- Closes the open end of a drone's landing skid against mud and water.
- Skid: aluminium tube, 20 mm outside and 17.6 mm inside, lying level. Nothing is inside it for the first 150 mm.
- A foam sleeve, 32 mm outside, covers the last 150 mm and ends flush with the tube. It tends to creep off in use, and this part must keep it on.
- The ground is 16 mm below the tube's axis; the foam should touch first.
- It is pushed in by hand, and pulled out by hand to renew the foam.
- Outdoors, -20 to 50 °C, stubble and pesticides.
- 8,000 a year.

A push fit that survives stubble and comes out by hand points to rubber. EPDM stands weather and spray, and the plug is pressed and cured in a simple mould parted under its head.

The shank is 18.6 mm across in a 17.6 mm bore, so it is squeezed by 1 mm. A solid shank would be hard to push in. This one is hollow, with a wall of about 3 mm that gives way, and the last 2 mm taper to find the hole. It goes 12 mm deep.

The head is 26 mm across and 5 mm thick. It overlaps the foam by 3 mm all round, so the sleeve can't creep past. It is still 3 mm inside the foam's surface, which therefore meets the ground first. Its outer edge is bevelled, so that stubble slides off and doesn't catch. The head is closed by 4 mm of rubber.

The model, in FreeCAD:

```python
"""Skid plug."""

import FreeCAD as App
import Part
from FreeCAD import Vector

LEG_D = 20
LEG_WALL = 1.2
PLUG_HEAD = 5


def spun(profile):
    """Revolves a profile of (radius, height) about the Z axis."""
    points = [Vector(radius, 0, height) for radius, height in profile]
    face = Part.Face(Part.makePolygon(points + points[:1]))
    return face.revolve(Vector(0, 0, 0), Vector(0, 0, 1), 360)


r = LEG_D / 2 - LEG_WALL + 0.5
plug = spun([(0, PLUG_HEAD), (10, PLUG_HEAD), (13, PLUG_HEAD - 3), (13, 0), (r, 0), (r, -10), (r - 1, -12), (r - 3, -12), (r - 3.3, 1), (0, 1)])

result = plug
Part.show(result)
```
